- The common earth of six actuators has to get from the waist of a small drone's hub down toward its control board.
- Datum: the hub's axis, at the height of the wings' leading edges.
- Seat: an upright flat on the hub, 0.69 mm wide, 1.48 mm from the axis, free from 4.65 to 7.5 mm below the datum. A rib stands out on each side of it; the room between the two is 1.38 mm at the face of the flat and widens outward. Under it the hub is a round core of 1.2 mm radius, down to 15 mm.
- Link wires arrive round the hub 6.7 mm below the datum and are soldered here.
- A slack 0.08 mm wire leaves from the lower end for a pad 25.3 mm below the datum. It is soldered last, with the board already in place below.
- Current: a few milliamps. Mass: as little as possible. 20 a year.

A bare wire glued to the hub would do electrically, but it gives no land to solder on at either end. I use a strip of heat-stabilised PET, 0.05 mm thick and 1.3 mm wide, with one printed track between two solder lands.

It starts 5.5 mm below the datum, so its top 2 mm is glued to the hub's flat and the upper land sits at 6.7 mm, where the links arrive. From there it hangs straight, 0.28 mm clear of the core, to 16.1 mm, past the hub's foot.

There it curls outward in two bends of 65° with 1.2 mm inside radius and a run of 1.8 mm between. The last 1.2 mm carries the lower land, which now faces up and back toward the hub, 5.6 mm from the axis. An iron can reach it from the side, about 8 mm above the board. This end hangs free on thin film, and a push of 10 mN, the weight of 1 g, moves it by several millimetres; so tweezers hold it by its edge while the wire is soldered.

The strip is cut flat and curled over a warm mandrel. A low-melting solder suits the film.

The model, in OpenSCAD:

```openscad
// Earth tail. The origin is at the datum's height, on the face of the hub's flat, 1.48 mm out from the axis: x to the side, y up, z outward.

$fn = 96;

FLEX_T = 0.05;
TAIL_W = 1.3;
TAIL_TOP = -5.5;
TAIL_L = 10.6;
TAIL_R = 1.2;       // inside
TAIL_TURN = 65;
TAIL_RUN = 1.8;
TAIL_CURL = 65;
TAIL_END = 1.2;

outer_r = TAIL_R + FLEX_T;

// Side view: x runs down the tail, y outward.
turn_centre = [TAIL_L - TAIL_TOP, outer_r];
curl_centre = turn_centre + TAIL_RUN * along(TAIL_TURN);

function along(angle) = [cos(angle), sin(angle)];
function below(angle) = [sin(angle), -cos(angle)];

function bend(centre, r, start, angle) =
    let (steps = ceil($fn * angle / 360))
    [for (i = [0:steps]) centre + r * below(start + angle * i / steps)];

// One face of the foil, from the top of the tail to its end
function foil_face(r) = concat(
    [[-TAIL_TOP, outer_r - r]],
    bend(turn_centre, r, 0, TAIL_TURN),
    bend(curl_centre, r, TAIL_TURN, TAIL_CURL),
    [curl_centre + r * below(TAIL_TURN + TAIL_CURL) + TAIL_END * along(TAIL_TURN + TAIL_CURL)]
);

function reversed(points) = [for (i = [len(points) - 1:-1:0]) points[i]];

module earth_tail() {
    rotate([90, 0, -90])
        linear_extrude(height = TAIL_W, center = true)
            polygon(concat(foil_face(outer_r), reversed(foil_face(TAIL_R))));
}

earth_tail();
```
